Opening the sample guard must break both poles of a 3,000 V output. This bar rides on the guard's two tails and carries the moving contacts. Datum: hinge axis, guard shut.

- Tails: 15 mm wide, centred 23.5 mm either side, undersides level with the axis, ending 26 mm behind. Each has a 3.4 mm screw hole, 24 mm either side and 20 mm behind.
- Two contact plates, 22 × 10 × 1.5 mm, 31 mm either side, 53 mm behind, undersides 2.5 mm up, each with a 3.4 mm screw hole in its middle. Sprung leaves press on them from above.
- Microswitch: 18.5 mm wide, central, from 56 mm back, body 0.3 mm up. Its lever must be held 1.5 mm below the axis.
- Spring leg: 1.1 mm wire, from the front, 10.8 mm right, 2.5 mm below, ending 20 mm behind.

At 90 degrees open the bar stops on a wall about 5.5 mm ahead of the axis. The wall reaches 35 mm down, and its top leans 1 degree rearward. The guard then takes 75 N, 65 mm out. Room: 61 mm behind; 88 mm wide, but 70 mm ahead of 36 mm. Drips are possible. 300 yearly.

The bar has to join the tails, insulate the contacts and stop the guard. I mill it from flame-retardant polycarbonate, because 300 small blocks a year don't justify a mould. Inside corners have a 5.5 mm radius for the cutter.

In plan it is an H. The front bar, 62 mm wide, takes the tails in rebates. An 8 mm spine leads to the rear bar, 84 mm wide, which carries the plates. The narrow spine makes leakage current go round, about 40 mm over the surface from plate to tail. A rib ahead of the plates stands 0.5 mm above them; it sheds drips and keeps each plate from turning on its one screw. A 24 mm gap clears the microswitch, and its floor presses the lever.

The stop face is cut back 0.5 mm as far as 28 mm from the hinge. Otherwise the leaning wall would touch at 14 mm and double the force. At 28 mm it is 75 × 65 / 28 = 174 N, about 87 × 9 / 50 = 16 MPa where the rebates begin.

The part in CadQuery (millimetres):

```python
"""Bridge bar. Joins the guard's tails, stops the open guard on the wall and presses the microswitch."""

import cadquery as cq

BLOCK = 16
M3_INSERT = 4
SIDES = (-1, 1)
SLOT_IN = 15
ARM_W = 15
KNUCKLE_R = 4
TAIL_L, TAIL_T, TAIL_SCREW, MILL_R = 26, 4, (24, 20), 5.5
BAR_W, BAR_Y, BAR_Z, BAR_R, BAR_STOP, BAR_RELIEF, SPINE_W, DRIP_RIB = (62, 84), (14, 60), (-5.5, 4.5), 4, 28, 0.5, 8, 4
BRIDGE = (22, 10)
BRIDGE_AT = (31, 53)
BRIDGE_Z = 2.5
SWITCH_GAP = 24
SWITCH_FLOOR = -1.5
COIL_R = 2.45
COIL_TURNS = 18
COIL_PITCH = 1.2
LEG_HOLE = (1.5, 8)
TAIL_Z, SEAT_Y = KNUCKLE_R - TAIL_T, BRIDGE_AT[1] - BRIDGE[1] / 2 - 0.1


def span(width, y0, y1, z, height):
    """A block about x = 0, from y0 to y1, standing on z."""
    return cq.Workplane("XY", origin=(0, (y0 + y1) / 2, z)).rect(width, y1 - y0).extrude(height)


TAIL_SCREWS, BRIDGE_SCREWS = ([(side * x, y) for side in SIDES] for x, y in (TAIL_SCREW, BRIDGE_AT))
COIL_L = COIL_TURNS * COIL_PITCH


def bar_blank():
    height = BAR_Z[1] - BAR_Z[0]
    return (
        span(BAR_W[0], BAR_Y[0], TAIL_L, BAR_Z[0], height)
        .union(span(SPINE_W, TAIL_L - 1, SEAT_Y, BAR_Z[0], height))
        .union(span(BAR_W[1], SEAT_Y - DRIP_RIB, BAR_Y[1], BAR_Z[0], height))
        .edges("|Z")
        .edges(cq.selectors.BoxSelector((-SPINE_W, BAR_Y[0], BAR_Z[0]), (SPINE_W, BAR_Y[1], BAR_Z[1])))
        .fillet(MILL_R)
        .edges("|Z")
        .edges(">Y")
        .fillet(BAR_R)
    )


def switch_gap():
    gap = span(SWITCH_GAP, SEAT_Y, BAR_Y[1] + 2 * MILL_R, SWITCH_FLOOR, BLOCK)
    return gap.edges("|Z").edges("<Y").fillet(MILL_R)


bar = bar_blank()
for side in SIDES:
    rebate = span(2 * ARM_W, 0, TAIL_L + MILL_R, TAIL_Z, BLOCK)
    bar = bar.cut(rebate.translate((side * (SLOT_IN + ARM_W), 0, 0)))
bar = (
    bar.cut(span(2 * BAR_W[1], SEAT_Y, BAR_Y[1], BRIDGE_Z, BLOCK))
    .cut(switch_gap())
    .cut(span(BAR_W[1], 0, BAR_STOP, BAR_Z[0], BAR_RELIEF))
)

screw_holes = (
    cq.Workplane("XY", origin=(0, 0, BAR_Z[0]))
    .pushPoints(TAIL_SCREWS + BRIDGE_SCREWS)
    .circle(M3_INSERT / 2)
    .extrude(BLOCK)
)
leg_hole = (
    cq.Workplane("XZ", origin=(COIL_L / 2, BAR_Y[0], -COIL_R))
    .circle(LEG_HOLE[0] / 2)
    .extrude(-LEG_HOLE[1])
)

result = bar.cut(screw_holes).cut(leg_hole)
```
